- Job: the fixed guide on which both jaws of an air gripper slide.
- Datum: middle of the underside; X along, Z up.
- Seat: a flat aluminium floor 114 mm long, with M5 threads at X ±51 and 4 mm dowels at X ±21, standing 4 mm proud.
- Each jaw runs on two rows of 3 mm balls, centred at Y ±8, Z 8. The jaw's inner walls stand at Y ±8.5, the roof between them at Z 11.5.
- Jaw centres move between 19.2 and 39.2 mm from the middle. Jaws are 38.4 mm long over their end plates.
- M5 machine screws with 8.5 mm heads must pass down through the rail at X ±33.
- Load: 8.1 N m of tipping from each jaw, or 18 N m from one whose finger alone is blocked.
- Clean, dry air, no cover.
- Quantity: 1,500 a year.

Rolling balls need a hard surface, and an uncovered guide should not rust. 420 stainless does both: milled from square bar, hardened through to 55 HRC, then ground.

The section is 15 x 11 mm, which leaves 0.5 mm under the jaw. Each flank has a gothic-arch raceway of 1.56 mm radius, so a ball bears at 45° and carries load up, down and sideways. The raceways run out at both ends, which lets the wheel pass through and the balls enter over a small cone.

The fixing bolts sit at the ends, beyond the closed jaws, with heads sunk 5.6 mm. Dowel holes are blind from below. The 10 mm holes for the machine screws leave only 5 mm of width, less the raceways: 18,000 N mm / 85 mm³ is about 210 MPa, low for this steel.

The model, in FreeCAD:

```python
"""Rail. The origin lies midway between the ball rows, 8 mm above the middle of the underside.

FLOOR_Z and RACE_Z alone count from the gripper's base."""

import FreeCAD as App
import Part
from FreeCAD import Vector
from math import cos, radians, sin, sqrt, tan


class Reamed:
    """A blind seat for a pin or ball."""

    def __init__(self, d, drill, depth, mouth):
        self.d = d
        self.drill = drill
        self.depth = depth
        self.mouth = mouth

    @property
    def drilled(self):
        return self.depth + 0.55


FLOOR_Z = 25
BASE_TAP_X = 33
ACCESS_D = 10
DOWEL_X = 21
BREAK = 0.3  # lead-ins and broken edges
RACE_Z, RACE_Y = 33, 8
BALL_D = 3
RACE_R, CONTACT = 0.52 * BALL_D, 45  # gothic arch: each ball bears on four flanks at this angle
RACE_MOUTH = BALL_D + 2 * BREAK
PRELOAD = 0.001  # across a ball, set by sorting the balls: 4 N a contact, so that a row slips under 11 N
RAIL_L, RAIL_W, RAIL_H, RAIL_CHAMFER, CORNER_R = 113.5, 15, 11, 0.8, 0.6
RAIL_FOOT = FLOOR_Z - RACE_Z
RAIL_TOP = RAIL_FOOT + RAIL_H
BOLT_X, BOLT_HOLE, BOLT_CBORE, BOLT_SINK, BOLT_R = 51, 5.5, 9.5, 5.6, 0.5  # for ISO 4762 M5
DOWEL_HOLE = Reamed(4.06, 3.8, 4.5, 4.6)
SIDES = (-1, 1)
UP = Vector(0, 0, 1)
DOWN = Vector(0, 0, -1)


def point_length(d):
    """Length of a 118 degree drill point."""
    return d / 2 / tan(radians(59))


def drilled_hole(d, depth, at, into):
    return [
        Part.makeCylinder(d / 2, depth, at, into),
        Part.makeCone(d / 2, 0, point_length(d), at + into * depth, into),
    ]


def blind_hole(hole, at, into):
    """A countersunk thread or reamed seat with the drilling under it."""
    return [
        Part.makeCylinder(hole.d / 2, hole.depth, at, into),
        Part.makeCone(hole.mouth / 2, 0, hole.mouth / 2, at, into),
    ] + drilled_hole(hole.drill, hole.drilled, at, into)


def lead_in(d, at):
    return Part.makeCone(d / 2 + BREAK, d / 2, BREAK, at, DOWN)


def recess(d, depth, at):
    """A flat-ended hole with a lead-in; here it goes right through the rail."""
    return [Part.makeCylinder(d / 2, depth, at, DOWN), lead_in(d, at)]


def race_section():
    """The room between a rail's and a jaw's raceway: four arcs, each centred beyond the ball's centre from its contact."""
    ball_r = (BALL_D - PRELOAD) / 2
    shift = RACE_R - ball_r
    across, up = shift * cos(radians(CONTACT)), shift * sin(radians(CONTACT))
    deep, high = sqrt(RACE_R ** 2 - up ** 2) - across, sqrt(RACE_R ** 2 - across ** 2) - up
    y, z = ball_r * cos(radians(CONTACT)), ball_r * sin(radians(CONTACT))
    points = [Vector(0, *p) for p in [
        (deep, 0), (y, -z), (0, -high), (-y, -z), (-deep, 0), (-y, z), (0, high), (y, z), (deep, 0),
    ]]
    arcs = [Part.Arc(*points[i:i + 3]).toShape() for i in (0, 2, 4, 6)]
    return Part.Face(Part.Wire(arcs))


def raceways(length):
    """Both raceways, right through a rail or a jaw, with a lead-in at each end."""
    tools = []
    for side in SIDES:
        section = race_section().translated(Vector(-length, side * RACE_Y, 0))
        tools.append(section.extrude(Vector(2 * length, 0, 0)))
    for e in SIDES:
        for s in SIDES:
            at = Vector(e * length / 2, s * RACE_Y, 0)
            tools.append(Part.makeCone(RACE_MOUTH / 2, 0, RACE_MOUTH / 2, at, Vector(-e, 0, 0)))
    return tools


rail = Part.makeBox(RAIL_L, RAIL_W, RAIL_H, Vector(-RAIL_L / 2, -RAIL_W / 2, RAIL_FOOT))
rail = rail.makeFillet(CORNER_R, [e for e in rail.Edges if e.BoundBox.ZLength > RAIL_H / 2])
rail = rail.makeChamfer(BREAK, [e for e in rail.Edges if e.CenterOfMass.z > RAIL_TOP - 0.01])

w, c = RAIL_W / 2, RAIL_CHAMFER
section = Part.makePolygon([Vector(-RAIL_L, y, z) for y, z in [
    (-w + c, RAIL_FOOT),
    (w - c, RAIL_FOOT),
    (w, RAIL_FOOT + c),
    (w, RAIL_TOP - c),
    (w - c, RAIL_TOP),
    (-w + c, RAIL_TOP),
    (-w, RAIL_TOP - c),
    (-w, RAIL_FOOT + c),
    (-w + c, RAIL_FOOT),
]])
rail = rail.common(Part.Face(section).extrude(Vector(2 * RAIL_L, 0, 0)))

tools = raceways(RAIL_L)
for s in SIDES:
    at = Vector(s * BOLT_X, 0, RAIL_TOP)
    cbore = Part.makeCylinder(BOLT_CBORE / 2, BOLT_SINK, at - Vector(0, 0, BOLT_SINK), UP)
    floor_edges = [e for e in cbore.Edges if e.BoundBox.ZMax < RAIL_TOP - BOLT_SINK / 2]
    tools.append(cbore.makeFillet(BOLT_R, floor_edges))
    tools.append(Part.makeCylinder(BOLT_HOLE / 2, RAIL_H, at, DOWN))
    tools.append(lead_in(BOLT_CBORE, at))
for s in SIDES:
    tools += recess(ACCESS_D, RAIL_H, Vector(s * BASE_TAP_X, 0, RAIL_TOP))  # passes the through bolts
for s in SIDES:
    tools += blind_hole(DOWEL_HOLE, Vector(s * DOWEL_X, 0, RAIL_FOOT), UP)

for tool in tools:
    rail = rail.cut(tool)

result = rail.removeSplitter()
Part.show(result)
```
